Design the guard over the four propellers of a 137 g quadcopter. A palm may press on it anywhere with 10 N and should not reach a propeller. Air must pass freely, and every gram shortens the flight.

Millimetres from the aircraft's centre on the floor, z up. The propellers sweep 78 circles at (±49, ±49), between z 41.5 and 49.1. The frame's dome peaks at z 50 on the centre line. The frame has four sockets, 1.95 across and 3.4 deep, on the diagonals at radius 112.3, with rims at z 38.6. It also has four pads at z 31.4, at (109.7, 6) and each quarter turn on, where 1.7 screws come up from below to z 35.1. Between them lie a hoop up to z 36.4 at radius 112 to 114 and a foam bumper with clips up to z 39 at radius 118.75. Stay below z 70. The owner takes it off to change propellers. Volume: 100,000 a year.

Sixteen ribs, 3 mm deep and about 1.5 to 2 mm wide on the crown, keep the airflow open. Two hoops at radii 42 and 79 mm tie them together, and the ribs flare into a rim just above the bumper. Only four ribs run on to the hub; sixteen would crowd it.

The hub's post ends 0.1 mm above the dome, so a push on the centre goes into the frame. The palm's 10 N sets the ribs' depth and the crown's height. Ribs 2.2 mm deep under a crown at z 62 would pass about 7.5 mm above the propeller hubs, and there I estimate that about 4 N closes the gap. At radius 87 the blades would come within 5.7 mm of them, and at the same stiffness about 3 N closes that. So the ribs and hoops are 3 mm deep, and the crown stands at z 67. They are (3 / 2.2)³ = 2.5 times as stiff: 10 N bends them about 7.4 mm, and the blades lie 9.9 mm below. The 2.5 mm left over allow for the error of the estimate and for the ribs' sloping ends, which the higher crown makes some 5 mm longer. This costs about 3 g.

Polypropylene lets the ribs spring back after a knock. The part is injection moulded from a sprue on the hub, with the ribs cut into the cavity over a smooth core. Four pegs locate it on the diagonals. Four low feet, with webs that pass over the hoop, take the screws.

CAD program (build123d, mm):

```python
"""Cage."""

import math
from functools import cache
from build123d import *

SEAM = 30  # height at which the frame's two halves meet
DIAGONALS = (225, 315, 45, 135)  # front left, front right, rear right, rear left
AXES = (0, 90, 180, 270)
PILOT = 1.35
BOSS_D = 3.4
HOOP_R = 112.2
HOOP_H = 6.4
DOME_H = 20
CAGE_TOP, CAGE_CROWN_R, CAGE_SHOULDER_R, CAGE_SLOPE = 67, 760, 10, 68  # so high that a palm's 10 N doesn't bend the ribs to the blades
RIM_R, RIM_T, RIM_Z, RIM_H = 117, 1.2, 39, 4.2
RIBS, RIB_DEPTH, RIB_TOP_W, RIB_FOOT_W, RIB_FLARE = 16, 3, 1.4, 2.4, 2.4
CAGE_HOOPS, CAGE_HOOP_W = (42, 79), 1.7
CAGE_HUB_D, CAGE_POST_D, RIB_ROUND = 10, 3.8, 0.5
RIM_LUG_ANGLE, RIM_LUG_D = 239, 2.2
CAGE_SCREW_AT, CAGE_FOOT_Z, CAGE_FOOT_TOP, CAGE_WEB_W = (109.7, 6), 31.4, 36.4, 2  # low behind the rim
PEG_R, PEG_D, PEG_L, PEG_SEAT_Z = 112.3, 1.8, 3, 38.6
UP = (Align.CENTER, Align.CENTER, Align.MIN)
BETWEEN = Plane.XZ.rotated((0, 0, 11))  # a plane through the middle that runs between two ribs


def polar(r, angle):
    return r * math.cos(math.radians(angle)), r * math.sin(math.radians(angle))


def lean(height, angle):
    return abs(height) * math.tan(math.radians(angle))


def post(d, z0, z1, places=((0, 0),), draft=0.75):
    """Round posts or holes, d across at z0, that narrow toward z1 (and widen, if the draft is negative)."""
    radii = (d / 2, d / 2 - lean(z1 - z0, draft))[:: 1 if z1 > z0 else -1]
    with BuildPart() as posts:
        with Locations(*[(x, y, min(z0, z1)) for x, y in places]):
            if draft:
                Cone(*radii, abs(z1 - z0), align=UP)
            else:
                Cylinder(d / 2, abs(z1 - z0), align=UP)
    return posts.part


def block(width, length, z0, z1, places=((0, 0),), draft=0.75, corner=0):
    """Ribs, pads or pockets, width x length at z0, that narrow toward z1."""
    with BuildPart() as blocks:
        with BuildSketch(Plane.XY.offset(z0)):
            with Locations(*places):
                RectangleRounded(width, length, corner) if corner else Rectangle(width, length)
        extrude(amount=z1 - z0, taper=draft)
    return blocks.part


def turned(points, axis=Axis.Z):
    """A polygon of (radius, z) turned about z, or of (x, radius) about x."""
    with BuildPart() as solid:
        with BuildSketch(Plane.XZ):
            Polygon(*points, align=None)
        revolve(axis=axis)
    return solid.part


def on_arms(along, side=0, angles=DIAGONALS):
    """The same place at each of the angles: so far out along it, and so far to its left."""
    return [(polar(along, a)[0] + polar(side, a + 90)[0], polar(along, a)[1] + polar(side, a + 90)[1]) for a in angles]


CAGE_SCREWS = on_arms(*CAGE_SCREW_AT, AXES)


def cage_outline(depth, z_end):
    """Half section of all that lies more than depth under the cage's outer surface, down to z_end."""
    crown, shoulder = CAGE_CROWN_R - depth, CAGE_SHOULDER_R - depth
    foot, slope = Vector(RIM_R - 0.1, RIM_Z + RIM_H), math.radians(CAGE_SLOPE)
    normal, down = Vector(math.sin(slope), math.cos(slope)), Vector(math.cos(slope), -math.sin(slope))
    start = foot - normal * depth
    with BuildSketch() as outline:
        with Locations((0, CAGE_TOP - CAGE_CROWN_R)):
            Circle(crown, mode=Mode.ADD)
        top, low = start + down * ((start.Y - CAGE_TOP - 1) / -down.Y), start + down * ((start.Y - z_end) / -down.Y)
        Polygon((0, z_end), (low.X, low.Y), (top.X, top.Y), (0, top.Y), align=None, mode=Mode.INTERSECT)
        fillet([v for v in outline.vertices() if v.X > 1 and v.Y > z_end + 1], shoulder)
    return outline.sketch


def cage_shell(depth, z_end=RIM_Z + RIM_H - 0.2):
    with BuildPart() as solid:
        with BuildSketch(BETWEEN):
            add(cage_outline(depth, z_end))
        revolve(axis=Axis.Z)
    return solid.part


def crown_z(r):
    return CAGE_TOP - CAGE_CROWN_R + math.sqrt(CAGE_CROWN_R**2 - r**2)


def cage_rib(start):
    """A rib along +x from that radius, before its underside is cut: flared at the rim, and rounded on top."""
    rim_top = RIM_Z + RIM_H
    with BuildPart() as rib:
        with BuildSketch(Plane.YZ.offset(start)):
            with BuildLine():
                flare = (RIB_FOOT_W / 2, rim_top + 1.3 * RIB_FLARE)
                Polyline((RIB_FOOT_W / 2 + RIB_FLARE, rim_top), (RIB_FOOT_W / 2 + RIB_FLARE, rim_top - 1), (0, rim_top - 1), (0, CAGE_TOP + 1), (RIB_TOP_W / 2, CAGE_TOP + 1), flare)
                TangentArc(flare, (RIB_FOOT_W / 2 + RIB_FLARE, rim_top), tangent=(0.023, -1))
            make_face()
            mirror(about=Plane.YZ)
        extrude(amount=RIM_R + 1 - start)
        add(cage_shell(0), mode=Mode.INTERSECT)
        fillet(rib.faces().filter_by(GeomType.SPHERE).edges().sort_by(SortBy.LENGTH)[-2:], RIB_ROUND)
    return rib.part


def cage_feet(grow=0, z_end=RIM_Z + RIM_H, draft=-0.6):
    """The screw bosses, each with its web to the rim, before their tops are sloped."""
    x, y = CAGE_SCREW_AT
    reach = RIM_R - RIM_T / 2 - x - 0.2
    with BuildPart() as feet:
        add(post(BOSS_D - 0.1 + grow, CAGE_FOOT_Z, z_end, CAGE_SCREWS, draft))
        with PolarLocations(0, len(AXES)):
            add(block(reach, CAGE_WEB_W + grow, CAGE_FOOT_TOP - 1.5, z_end, [(x + reach / 2, y)], draft))
    return feet.part


def under_feet_tops():
    """All that lies under the cone on which the feet rise to the rim."""
    inner, top = CAGE_SCREW_AT[0] - BOSS_D / 2, RIM_Z + RIM_H - 0.6
    return turned([(0, SEAM), (RIM_R + 2, SEAM), (RIM_R + 2, top), (RIM_R - RIM_T / 2, top), (inner, CAGE_FOOT_TOP), (0, CAGE_FOOT_TOP)])


@cache
def make_cage():
    rim_top, rim_in = RIM_Z + RIM_H, RIM_R - RIM_T
    with BuildPart() as posts:  # pegged on the diagonals
        add(post(BOSS_D - 0.2, PEG_SEAT_Z, CAGE_TOP, on_arms(PEG_R), -0.6))
        add(cage_shell(RIB_DEPTH / 3, CAGE_FOOT_Z - 1), mode=Mode.INTERSECT)
    with BuildPart() as feet:  # their webs pass over the hoop and the foam
        add(cage_feet())
        add(under_feet_tops(), mode=Mode.INTERSECT)
        add(turned([(HOOP_R - 0.2, SEAM), (RIM_R, SEAM), (RIM_R, RIM_Z), (rim_in, RIM_Z), (HOOP_R - 0.1, SEAM + HOOP_H + 0.6)]), mode=Mode.SUBTRACT)
    long_rib, short_rib = cage_rib(CAGE_HUB_D / 3), cage_rib(CAGE_HOOPS[0])
    with BuildPart() as cage:
        add([(short_rib if k % 4 else long_rib).rotate(Axis.Z, 360 * k / RIBS, transform=True) for k in range(RIBS)])
        with BuildSketch(BETWEEN):
            for r in CAGE_HOOPS:
                with BuildSketch(mode=Mode.PRIVATE) as section:
                    with Locations((r, crown_z(r) - 0.1)):
                        Trapezoid(CAGE_HOOP_W, RIB_DEPTH + 0.8, 88, align=(Align.CENTER, Align.MAX))
                    fillet(section.vertices().group_by(Axis.Y)[-1], 0.6)
                add(section.sketch)
        revolve(axis=Axis.Z)
        add(post(CAGE_HUB_D, CAGE_TOP - RIB_DEPTH - 0.8, CAGE_TOP + 0.1, draft=5))
        add(cage_shell(RIB_DEPTH, RIM_Z), mode=Mode.SUBTRACT)
        with BuildSketch(BETWEEN):
            Polygon((rim_in, RIM_Z), (RIM_R + 0.1, RIM_Z), (RIM_R, rim_top), (rim_in - 0.1, rim_top), align=None)
        revolve(axis=Axis.Z)
        add([post(CAGE_POST_D, CAGE_TOP - 1, SEAM + DOME_H + 0.1, draft=2.4),
             post(RIM_LUG_D, RIM_Z, rim_top - 1.5, [polar(RIM_R + 0.2, RIM_LUG_ANGLE)], 2),
             posts.part, feet.part,
             post(PEG_D, PEG_SEAT_Z, PEG_SEAT_Z - PEG_L, on_arms(PEG_R), 2)])
        add(post(PILOT, CAGE_FOOT_Z, CAGE_FOOT_TOP - 0.5, CAGE_SCREWS, 0), mode=Mode.SUBTRACT)
    return cage.part


result = make_cage()
```
